- This bracket holds a servo in a robot's shin or upper arm and joins it to the next joint's fork.
- Datum: the servo's shaft; x runs toward the case's tail, in mm.
- Servo case: 40 between the two faces that the shaft passes through, 20.1 wide, tail at x = 29.8. Both faces have holes for M2 tapping screws at (27, 0), (20, 7), (20, -7) and (13, 0).
- The fork's flat back lies square to x at x = 37. It is 1.9 thick and has four 2.2 holes on a circle of 14, at 45 degrees to the shaft's direction, for M2 x 6 screws with nuts 1.6 high.
- Worst load: the servo stalls at 1.67 N m about its shaft.
- Pupils fit and change the servo with a screwdriver.
- Four to a robot, 4,000 a year, indoors.

A U of sheet reaches both case faces and offers a flat back to the fork. I use 1.52 mm 5052-H32 aluminium, lasered and bent.

The cheeks stand 40.3 mm apart, which gives the case 0.15 mm on each side. They are 21 mm wide with round ends, and carry the servo's hole pattern. The back's outer face is at x = 37. That leaves 5.7 mm between back and tail, enough for the nuts and the 2.6 mm of screw that comes through.

Two lips along the back stiffen it and reach exactly to the tail. The servo stops on them, so the screws need not set its place.

Small reliefs where lips and cheeks meet leave necks 13.4 mm wide. Both cheeks are screwed to the case and share a stall, so each neck twists under 0.84 N m, at about 86 MPa. The sheet yields in shear at about 110.

The part in CadQuery (millimetres):

```python
"""Servo holder."""

import math

import cadquery as cq

SHEET = 1.52
M2_CLEAR = 2.2
SERVO_L = 39.82
SERVO_NOSE = 10
FACE = 20
MOUNT_X, BOLT_R = 20, 7
CASE_CLEAR = 0.15  # on each side, between a case and the bracket that wraps it; the case's chamfers lead it in
CASE_WALL = FACE + CASE_CLEAR
CHEEK_HOLE = 8
HOLDER_W, HOLDER_H = 21, 37
HOLDER_LIP = HOLDER_H - SERVO_L + SERVO_NOSE  # the servo's tail seats on the two lips


def bend(plane, x, start, length, t=SHEET):
    """A quarter bend from the web's outer face at x, drawn in section on the plane and centred along its length."""
    c = math.sqrt(0.5)
    cx = x - 2 * t
    return (
        cq.Workplane(plane)
        .moveTo(x, start)
        .threePointArc((cx + 2 * t * c, start + 2 * t * c), (cx, start + 2 * t))
        .lineTo(cx, start + t)
        .threePointArc((cx + t * c, start + t * c), (cx + t, start))
        .close()
        .extrude(length / 2, both=True)
    )


def horn_holes(sketch, clock=0):
    return (
        sketch.pushPoints([(0, 0)])
        .circle(CHEEK_HOLE / 2)
        .polarArray(BOLT_R, clock, 360, 4)
        .circle(M2_CLEAR / 2)
    )


def cheek(width, reach, inside, pivot_x, t=SHEET):
    """A round-ended cheek with the servo's hole pattern centred at pivot_x, at reach from its bend."""
    outline = (
        cq.Workplane("XY", origin=(pivot_x, 0, inside))
        .moveTo(reach, -width / 2)
        .lineTo(0, -width / 2)
        .threePointArc((-width / 2, 0), (0, width / 2))
        .lineTo(reach, width / 2)
        .close()
    )
    return horn_holes(outline).extrude(t)


web_x = HOLDER_H
pivot_x = MOUNT_X
inside = CASE_WALL
width = HOLDER_W
lip = HOLDER_LIP
t = SHEET

end, edge = inside - t, width / 2 - 2 * t
lip_l = 2 * (end - t)

# The web, with a round relief at each corner between the bends
web = (
    cq.Workplane(cq.Plane((web_x, 0, 0), (0, 0, 1), (-1, 0, 0)))
    .moveTo(-(end - t), -edge)
    .lineTo(end - t, -edge)
    .threePointArc((end - t / 2, -edge + t / 2), (end, -edge))
    .lineTo(end, edge)
    .threePointArc((end - t / 2, edge - t / 2), (end - t, edge))
    .lineTo(-(end - t), edge)
    .threePointArc((-(end - t / 2), edge - t / 2), (-end, edge))
    .lineTo(-end, -edge)
    .threePointArc((-(end - t / 2), -edge + t / 2), (-(end - t), -edge))
    .close()
)
bracket = horn_holes(web, 45).extrude(t)

cheek_side = bend("XZ", web_x, end, width, t).union(
    cheek(width, web_x - pivot_x - 2 * t, inside, pivot_x, t)
)
lip_side = bend("XY", web_x, edge, lip_l, t).union(
    cq.Workplane("XY")
    .box(lip - 2 * t, t, lip_l, centered=(False, False, True))
    .translate((web_x - lip, width / 2 - t, 0))
)

result = (
    bracket.union(cheek_side)
    .union(cheek_side.mirror("XY"))
    .union(lip_side)
    .union(lip_side.mirror("XZ"))
)
```
